- This is the top surface of the middle section of a drone's wing: 640 mm of span, 292 mm chord, cambered, rising to 7.8% of the chord.
- Positions are measured aft from the leading edge and sideways from the wing's middle.
- It is bonded to six ribs, and to spanwise foam webs at 42, 78, 114, 150 and 186 aft. The web at 150 breaks off 41 to each side of the middle, round the connector holder. It meets the lower skin at the leading and trailing edges.
- Two 10 mm bosses for the wing bolts come up through it, 23 aft and 44.5 to each side. Bolt clamping must not reach the skin.
- A connector holder hangs below on four 2.9 mm screws, 145 and 165 aft, 35 to each side.
- A 5 mm air-speed tube leaves the leading edge 262 to the left.
- At 5 g the wing's middle carries 61 N m, shared with a 16 mm carbon tube.
- Sun, light rain, −10 to +40 °C. 100 a year, with no composite lay-up.

The outside shape matters most here, because air flows over it. I form the skin from ASA sheet in a hollow tool, so the outer face copies the tool and any variation in thickness goes inward. ASA stands up to sun, and paint covers it.

The finished wall is about 0.96 mm. Over the 32 mm gap between webs 4 mm thick, a flat strip of it buckles at roughly 4 × 0.96 × 2,200 × (0.96/32)² = 8 MPa. Skins and tube together have a bending stiffness of about 2.8 × 10⁸ N mm², so 61 N m puts 61,000 × 18 × 2,200 / (2.8 × 10⁸) = 9 MPa on the crown, 18 mm above the neutral axis. A flat strip on hinged edges would buckle at about 4.4 g, short of 5. The curvature adds only some 3%. To reach 5 g the factor 4 would have to be 4.5. Clamped edges give 7, but how firmly the glued foam grips the sheet is not known, so the wing still needs a proof load. If the crown ripples below 5 g, the finished wall must grow to 1.1 mm, which buckles at 10 MPa, and the ribs, webs and blocks glued under it must be cut 0.14 mm lower.

Two places need more than these five webs. Aft of the web at 186 the sheet is flat, and with no further web it would be free for 104 mm. The stress fades toward the trailing edge, which raises the factor 4 to about 13, yet the sheet would buckle there at 13 × 0.96 × 2,200 × (0.96/104)² = 2.3 MPa, and 5 g brings nearly 6. So I ask the webs' designer for a sixth, 222 aft, 4 thick and 600 long, which ends just short of the joint blocks at the panel's ends, and the ribs' designer for a notch 4.1 wide and 6 deep in the top edge to take it. The gap ahead of it is then 32 mm, good for 8 MPa like the others. The 68 mm behind it are good for at least 13 × 0.96 × 2,200 × (0.96/68)² = 5.5 MPa, and 5 g brings about 3 there. The model has the 0.96 mm wall. In the middle, the break in the web at 150 leaves a gap of 68 mm, so the connector holder must be bonded to the sheet as well as screwed, to stand in for the web.

The router then trims the edges and cuts the openings. Two 10.8 mm holes leave 0.4 mm round the bolt bosses, so the bolts never squeeze the sheet. Four 3.4 mm holes clear the holder's screws. A notch 6 mm wide and about 4 mm deep in the leading edge passes the air-speed tube.

CAD program (CadQuery, mm):

```python
"""Centre upper skin. X points forward from the leading edge, so places aft are negative; Y runs left from the panel's right end, with the wing's middle at 320; Z points up."""

import math
import cadquery as cq

BUTT = 0.18
PASTE = 0.19
CLEAR = {2: 2.4, 2.2: 2.5, 2.5: 2.9, 3: 3.4, 4: 4.5, 5: 5.5}
WING_UPPER = ((0, 0), (0.4, 0.9), (1.5, 1.9), (5, 3.8), (10, 5.4), (20, 7.2), (30, 7.8), (40, 7.8), (50, 7.3), (60, 6.3), (70, 4.8))
WING_Z, INCIDENCE, CENTRE_HALF, ROOT_CHORD = 232, 3, 320, 292
WING_SKIN = 1.15
BOLT_X = -24
BOLT_Y = 44.5
BOLT_Z = 246
HOLDER_X = -155
HOLDER_SCREWS = (20, 70)
PITOT_Y = 262


knots = [math.sqrt(x / 100) for x, _ in WING_UPPER]


def foil_side(off):
    """The upper line of the section, lying off the ribs' outline: the spline's points and end tangents, and the trailing edge."""
    unit = [cq.Vector(-x / 100, z / 100) for x, z in WING_UPPER]
    aft = (cq.Vector(-1, 0) - unit[-1]).normalized()
    ways = [cq.Vector(0, 1), *((b - a).normalized() + (c - b).normalized() for a, b, c in zip(unit, unit[1:], unit[2:])), aft]
    normals = [cq.Vector(w.y, -w.x).normalized() for w in ways]
    points = [p * ROOT_CHORD + n * off for p, n in zip(unit, normals)]
    ends = [cq.Vector(0, points[1].y / knots[1]), aft * (2 * knots[-1] * ROOT_CHORD)]
    return points, ends, cq.Vector(-ROOT_CHORD, 0) + normals[-1] * off


def skin_form():
    inner, inner_ends, inner_tail = foil_side(PASTE)
    outer, outer_ends, outer_tail = foil_side(WING_SKIN)
    form = (
        cq.Workplane("XZ", origin=(0, BUTT / 2, 0))
        .spline(outer, tangents=outer_ends, parameters=knots, scale=False)
        .lineTo(outer_tail.x, outer_tail.y)
        .lineTo(inner_tail.x - (WING_SKIN - PASTE), inner_tail.y)
        .lineTo(inner_tail.x, inner_tail.y)
        .lineTo(inner[-1].x, inner[-1].y)
        .spline(inner, tangents=inner_ends, parameters=knots, scale=False)
        .moveTo(inner[0].x, inner[0].y)
        .lineTo(outer[0].x, outer[0].y)
        .wire()
        .extrude(-(2 * CENTRE_HALF - BUTT))
    )
    below = cq.Workplane("XY", origin=(0, CENTRE_HALF, BUTT / 2)).rect(10, 2 * CENTRE_HALF).extrude(-5)
    return form.cut(below)


def centre_trim():
    """The pitot tube's notch and the openings round the wing bolts."""
    tilt = math.radians(INCIDENCE)
    bolt_x = BOLT_X * math.cos(tilt) + (BOLT_Z - WING_Z) * math.sin(tilt)
    bolts = (
        cq.Workplane("XY")
        .pushPoints([(bolt_x, CENTRE_HALF + side * BOLT_Y) for side in (1, -1)])
        .circle(5.4)
        .extrude(40, both=True)
    )
    notch = (
        cq.Workplane("XY", origin=(2, CENTRE_HALF + PITOT_Y, 0))
        .rect(10, 6)
        .extrude(40, both=True)
        .edges("|Z")
        .fillet(2)
    )
    return bolts.union(notch)


holder_holes = (
    cq.Workplane("XY", origin=(HOLDER_X, CENTRE_HALF, -15))
    .rarray(*HOLDER_SCREWS, 2, 2)
    .circle(CLEAR[3] / 2)
    .extrude(45)
)

result = skin_form().cut(centre_trim()).cut(holder_holes)
```
